The first reduction after a servo's motor is a free-running double gear on a fixed 1.5 mm pin, turning at up to 3,240 rpm in grease. Its thrust pad is z 0. A brass motor pinion (9 teeth, module 0.3, shift +0.35, 20 degrees) meets it at z -0.15 to 1.45, nominally 8.85 mm away, though the motor can sit slightly off in its seat. A PBT-GF30 wheel (42 teeth, module 0.35, shift -0.25, 22.5 degrees) takes the drive at z 1.5 to 2.7, 9.1 mm away, with 12 N at the teeth. Another gear on the same pin has its underside at z 3.1 and needs support from below. Yearly quantity: 200,000.

The two centre distances give 50 teeth toward the motor and 10 toward the next wheel. PA6-GF30 suits both mates, brass and PBT, and moulding makes both toothings in one piece.

- The large wheel is 1.0 mm wide, enough for the roughly 3 N at the motor pinion. It leaves 0.4 mm below the next wheel.
- Its teeth are thinned by 0.0475 mm. With the motor pinion's 0.0125 mm, this gives 0.06 mm of backlash, so the mesh stays free wherever the motor sits.
- The small pinion runs up to a total height of 2.98 mm, past the mating face, so its end carries the gear above and saves a washer.
- The bore is 1.53 mm, with 0.15 mm chamfers at both ends. It leaves 0.67 mm under the pinion's roots.

CAD program (build123d, mm):

```python
"""Gear 1. Its z 0 is its underside, drawn 0.1 above the thrust pad (the brief's z 0) to show the end float."""

import math
from build123d import *

PIN_LEAD_IN = 0.15
FINE, STOUT = (20, 0.95, 1.25), (22.5, 0.95, 1.15)
WHEEL_1 = (0.3, 50, -0.35, FINE)
PINION_1 = (0.35, 10, 0.25, STOUT)
BACKLASH = 0.025  # of the three slow meshes; with the play of pins and bushes the output has about 1 degree of lost motion
MOTOR_BACKLASH = 0.06  # of the first mesh, which takes up the play of the motor's seat; the extra comes off the wheel's teeth
FACE_1 = 1
FACE_2 = 1.2
END_FLOAT, GREASE_FILM = 0.1, 0.02  # at each end of an axle, and where gear 3 rests on gear 1
GEAR_GAP = 0.4  # between wheels, of which float and rocking take 0.35 at most
DECK_Z = 22.2
PAD_H = 0.2
GEAR_1_Z = DECK_Z + PAD_H + END_FLOAT
GEAR_2_Z = GEAR_1_Z + FACE_1 + GEAR_GAP
GEAR_3_Z = OUTPUT_Z = GEAR_2_Z + FACE_2 + GEAR_GAP
PIN_D = 1.5
PIN_PLAY = 0.03


def level(z):
    return Plane.XY.offset(z)


def polar(r, angle):
    return r * math.cos(angle), r * math.sin(angle)


def tip_r(toothing):
    module, teeth, shift, (_, addendum, _) = toothing
    return module * (teeth / 2 + addendum + shift)


def root_r(toothing):
    module, teeth, shift, (_, _, dedendum) = toothing
    return module * (teeth / 2 - dedendum + shift)


def half_section(points, x=0, y=0):
    """Points (radius, z), or (radius, z, fillet), to be revolved about the upright at x, y."""
    with BuildSketch(Plane((x, y, 0), x_dir=(1, 0, 0), z_dir=(0, -1, 0))) as section:
        Polygon(*[point[:2] for point in points], align=None)
        for r, z, radius in (point for point in points if len(point) == 3):
            fillet(section.vertices().sort_by_distance((r, z))[0], radius)
    return section.sketch


def pin_bore(z0, z1):
    """Half section of a gear's bore, chamfered at both ends."""
    r = (PIN_D + PIN_PLAY) / 2
    return half_section([(0, z0), (r + PIN_LEAD_IN, z0), (r, z0 + PIN_LEAD_IN), (r, z1 - PIN_LEAD_IN), (r + PIN_LEAD_IN, z1), (0, z1)])


def gear_outline(toothing, z, turn=0, thinning=BACKLASH / 2):
    """Involute teeth with rounded roots; one tooth points along +x, unless they are turned by a share of their pitch."""
    module, teeth, shift, (pressure_angle, _, _) = toothing
    alpha, pitch = math.radians(pressure_angle), 2 * math.pi / teeth
    base, root, tip = module * teeth / 2 * math.cos(alpha), root_r(toothing), tip_r(toothing)
    at_base = (math.pi / 2 + 2 * shift * math.tan(alpha) - thinning / module) / teeth + math.tan(alpha) - alpha
    foot = max(base, root + 0.25 * module)
    rolls = [math.sqrt((r / base) ** 2 - 1) for r in (foot, tip)]
    rolls = [rolls[0] + (rolls[1] - rolls[0]) * math.sqrt(k / 4) for k in range(5)]
    flank = [(base * math.hypot(1, t), at_base - t + math.atan(t)) for t in rolls]
    with BuildSketch(level(z)) as outline:
        with BuildLine():
            for middle in ((k + turn) * pitch for k in range(teeth)):
                rising = [polar(r, middle - half) for r, half in flank]
                falling = [polar(r, middle + half) for r, half in reversed(flank)]
                Spline(*rising)
                ThreePointArc(rising[-1], polar(tip, middle), falling[0])
                Spline(*falling)
                ThreePointArc(falling[-1], polar(root, middle + pitch / 2), polar(foot, middle + pitch - flank[0][1]))
        make_face()
    return outline.sketch


top = GEAR_3_Z - GREASE_FILM - GEAR_1_Z
with BuildPart() as gear:
    extrude(gear_outline(WHEEL_1, 0, thinning=MOTOR_BACKLASH - BACKLASH / 2), FACE_1)
    extrude(gear_outline(PINION_1, FACE_1), top - FACE_1)
    revolve(pin_bore(0, top), Axis.Z, mode=Mode.SUBTRACT)

result = gear.part
```
